Each guitar has two magnetic pickups, and each needs a bright shell that screens its coils from electrical noise and takes knocks from the plectrum. That makes 6,000 a year.

Datum: the top of the pickup's baseplate, centred.
- The coils fill 35.5 x 66.5 mm and rise to 13 mm.
- Six screw heads, 4.8 mm in diameter, must show through the top, flush with it. They stand at x = 9 mm, at 10.2 mm pitch.
- Two metal feet, 10 mm wide, pass out under the shell's ends, their tops 5.6 mm below the datum. The shell is soldered to them and grounded there.
- The pickup slides up and down in a plastic frame with a 38.9 x 70.4 mm window and 3.5 mm corners.

The shell must let the magnet's field through to the strings. Sweat and years of handling must not spoil it.

Steel would short the magnet's field, so the shell is nickel silver: non-magnetic, easy to solder and ductile enough to draw deep. Chrome plating keeps sweat off it. Solder does not take on chrome, though, so over each foot the plating must be ground off the rim, and off the outside for 2 mm above it, before the shell is soldered. The frame hides these bare spots.

The sheet is 0.5 mm, and the shell is 38.5 x 70 mm outside, 0.2 mm clear of the frame on every side. Inside, the coils have 1 mm or more around them. Its height is 19 mm: 13 for the coils, 0.5 for the top and 5.5 down to the rim. The rim then stands 0.1 mm over the feet, a gap that solder fills, and the joint stays well away from the coils' plastic.

It is blanked, drawn in one piece and then pierced; holes made before drawing would stretch out of place. The corners have a 3.5 mm radius and the top edge 1.5 mm, which suit the draw and a player's hand. The six holes are 5.2 mm, 0.2 mm clear round each screw head.

The part in OpenSCAD (millimetres):

```openscad
// Pickup cover.

$fn = 96;

CAN_W = 38.5;
CAN_L = 70;
CAN_H = 19;
CAN_T = 0.5;
CAN_R = 3.5;
POLES = 6;
POLE_PITCH = 10.2;
POLE_X = 9;
POLE_HEAD_D = 4.8;
MAGNET = [13, 58, 3];
BOBBIN_H = 10;
BOBBIN_Z = MAGNET[2];
SLUG_L = BOBBIN_Z + BOBBIN_H;
CAN_TOP = SLUG_L + CAN_T;
eps = 0.01;

function row(pitch, count) = [for (k = [0 : count - 1]) (k - (count - 1) / 2) * pitch];

POLE_Y = row(POLE_PITCH, POLES);

// An upright post of radius r from z = -below to h, its top edge rounded by f.
module post(r, h, f, below = 0) {
    steps = $fn / 4;
    rotate_extrude()
        polygon(concat(
            [[0, -below], [r, -below]],
            [for (i = [0 : steps])
                let (a = 90 * i / steps)
                [r - f + f * cos(a), h - f + f * sin(a)]],
            [[0, h]]
        ));
}

// The pickup cover's outside, or with its thickness its inside; the baseplate's top is z = 0.
module can(inset, below = 0) {
    translate([0, 0, CAN_TOP - CAN_H])
        hull()
            for (x = [-1, 1], y = [-1, 1])
                translate([x * (CAN_W / 2 - CAN_R), y * (CAN_L / 2 - CAN_R), 0])
                    post(CAN_R - inset, CAN_H - inset, 3 * CAN_T - inset, below);
}

module cover() {
    difference() {
        can(0);
        can(CAN_T, below = eps);
        for (y = POLE_Y)
            translate([POLE_X, y, CAN_TOP - 2 * CAN_T])
                cylinder(d = POLE_HEAD_D + 0.4, h = 2 * CAN_T + eps);
    }
}

cover();
```
